- Top member of each side frame in a drone's body. It joins the front and rear uprights and carries the roof shell.
- The uprights are 30 mm square aluminium tube, with 510 mm between their facing sides.
- The roof falls 5.3° towards the rear. Its shell is 3.8 mm thick and rests on this piece.
- Two M4 roof screws enter square to the roof. On the shell's outer face they lie 170 mm ahead of and behind the middle of the bay, measured level.
- The space inside the frame is closed once the roof is on.
- A swinging payload puts up to 425 N along the piece.
- Dry interior. 120 a year.

The load is small. A 30 × 30 × 2 tube has 224 mm² of section, so 425 N makes 2 MPa. What decides the size is the joint: the same 30 mm tube as the uprights gives flush faces to weld. 6061-T6 is the usual grade for that.

The rail follows the roof's slope, so it measures 510/cos 5.3° = 512 mm. Both ends are mitred by 5.3° to stand flat on the upright sides.

Nobody can hold a nut inside, so each screw gets a rivet nut in a 6 mm hole, through the top wall only. The screws lean with the roof. From the shell's outer face to the tube's axis they drift, so the pair of holes sits 1.8 mm off the rail's middle. Sawing and drilling are the only work before welding.

CAD program (CadQuery, mm):

```python
"""Roof rail. X runs down the slope along the tube's axis, from 0 at the front end; Z points up, square to the roof."""

from math import atan2, cos, tan
import cadquery as cq

RIVET_NUT = {4: (6, 10), 6: (9, 14), 10: (13, 16)}  # hole and length, flush type
CROWN = (158, -499, 966)
ROOF = ((-300, CROWN[2]), (300, 910))
SKIN = 3.8
BAY_Y = 270
FRAME_W, FRAME_WALL = 30, 2
BAY_L = 2 * BAY_Y - FRAME_W
ROOF_SCREW_Y = 170

ROOF_SLOPE = atan2(ROOF[0][1] - ROOF[1][1], ROOF[1][0] - ROOF[0][0])  # radians
length = BAY_L / cos(ROOF_SLOPE)
half = FRAME_W / 2
lean = half * tan(ROOF_SLOPE)
bore = FRAME_W - 2 * FRAME_WALL

# A length of box tube along X from 0, with its ends mitred.
tube = (
    cq.Workplane("XZ")
    .polyline([(lean, -half), (length + lean, -half), (length - lean, half), (-lean, half)])
    .close()
    .extrude(half, both=True)
    .cut(cq.Workplane("XY").box(length + 4 * half, bore, bore).translate((length / 2, 0, 0)))
)

middle = length / 2 - (SKIN + half) * tan(ROOF_SLOPE)

# Holes through the top wall only.
drills = (
    cq.Workplane("XY")
    .pushPoints([(middle + end * ROOF_SCREW_Y / cos(ROOF_SLOPE), 0) for end in (-1, 1)])
    .circle(RIVET_NUT[4][0] / 2)
    .extrude(half + 1)
)

result = tube.cut(drills)
```
